- Purpose: the upper hold of a gas cylinder that rides upright at the end of a welding cart. A strap draws the cylinder against it.
- Datum: top face of a steel foot plate, 190 mm wide, and the cylinder's centreline.
- Cylinder: 225 mm across, 52 kg. A rubber pad 10 mm thick and 100 mm wide lies between it and the cradle, from 5 to 62 mm above the datum.
- Strap: webbing 45 × 1.5 mm, its middle 31.5 mm above the datum. It goes round the cylinder and must be held at its level, outside the pad.
- Load: 1.25 kN away from the cart at strap height, from a 2.5 g jolt.
- Keep 5 mm of the foot free at each end for joining.
- Hands reach here at every cylinder change; the tumbler takes 300 mm.
- 300 a year.

The strap's pull tries to fold the cradle over at its foot. A plain upright plate, welded along its bottom edge, is the shortest path for that load, so it is laser-cut from S235 with no bends.

It is 180 mm wide, which leaves the 5 mm weld lands, and 62 mm high to back the whole rubber pad. At the foot the moment is 1,250 × 31.5 = 39,400 N mm; 6 mm plate has 180 × 6² / 6 = 1,080 mm³, so it sees 36 MPa there. The slots' lower ends are weaker: 24 mm below the strap's middle, the 104 mm of plate between them take 1,250 × 24 = 30,000 N mm on 104 × 6² / 6 = 624 mm³. That is 48 MPa, a fifth of the steel's yield of 235 MPa.

Two upright slots, 8 × 48 mm, let the strap pass behind the middle of the plate and keep it from sliding up or down. Their inner edges are 52 mm from the centre, just outside the pad. Each has 30 mm of steel beyond it. Tumbling rounds the edges that touch hands and webbing, and the plate is powder-coated after welding.

The part in build123d (millimetres):

```python
"""Cylinder cradle, drawn lying flat: y is the height above the foot plate's top face, x = 0 the cylinder's centreline.
TOP_Z and STRAP_Z are heights above the ground, of the foot plate's underside and the strap's lower edge."""

import functools
import math
from build123d import *

TOP_Z = 880
STRAP_Z = 895
STRAP_W = 45
CRADLE_W = 180
CRADLE_H = 62
CRADLE_T = 6
STRAP_SLOT, STRAP_SLOT_W = 52, 8  # the strap passes through the cradle, so far each side of its middle


def chamfered(points):
    """An outline of (r, z), (r, z, chamfer) or (r, z, "arc", radius to there), with its chamfers cut."""
    out = []
    for before, here, after in zip([points[-1], *points], points, [*points[1:], points[0]]):
        if len(here) != 3:
            out.append(here)
            continue
        for other in (before, after):
            run = math.dist(here[:2], other[:2])
            out.append(tuple(here[i] + (other[i] - here[i]) * here[2] / run for i in (0, 1)))
    return out


def section(points, plane=Plane.XZ):
    """A sketch of a closed outline."""
    with BuildSketch(plane) as sketch:
        with BuildLine():
            outline = chamfered(points)
            for a, b in zip(outline, [*outline[1:], outline[0]]):
                RadiusArc(a[:2], b[:2], b[3]) if len(b) == 4 else Line(a[:2], b)
        make_face()
    return sketch.sketch


def turned(*outlines):
    with BuildPart() as piece:
        for outline in outlines:
            revolve(section(outline), Axis.Z)
    return piece.part


@functools.cache
def bore_body(d, depth, tap, tap_depth, sink, flat):
    mouth = max(d, tap) / 2
    outline = [(0, -1), (sink / 2, -1), (sink / 2, 0), (mouth, sink / 2 - mouth)] if sink else [(0, -1), (mouth, -1)]
    outline += [(mouth, tap_depth), (d / 2, tap_depth)] if tap else []
    return turned(outline + [(d / 2, depth), (0, depth + (0 if flat else 0.3 * d))])


def drill(bores):
    """Cuts the holes in the part that is being built."""
    add([Plane(b.at, z_dir=b.along) * bore_body(*b[2:8]) for b in bores], mode=Mode.SUBTRACT)


def rectangle(width, length, radius=0, holes=(), d=0):
    """A plate's outline that stands on the x axis, with round holes."""
    with BuildSketch() as outline:
        with Locations((0, length / 2)):
            RectangleRounded(width, length, radius) if radius else Rectangle(width, length)
        if holes:
            with Locations(*holes):
                Circle(d / 2, mode=Mode.SUBTRACT)
    return outline.sketch


def cradle_outline():
    """With two slots for the strap."""
    with BuildSketch() as outline:
        add(rectangle(CRADLE_W, CRADLE_H))
        with Locations(*[(side * (STRAP_SLOT + STRAP_SLOT_W / 2), STRAP_Z + STRAP_W / 2 - TOP_Z - CRADLE_T) for side in (-1, 1)]):
            RectangleRounded(STRAP_SLOT_W, STRAP_W + 3, 1.5, mode=Mode.SUBTRACT)
    return outline.sketch


sketch = cradle_outline()
t = CRADLE_T
bores = ()

with BuildPart() as piece:
    extrude(sketch, t)
    if bores:
        drill(bores)

result = piece.part
```
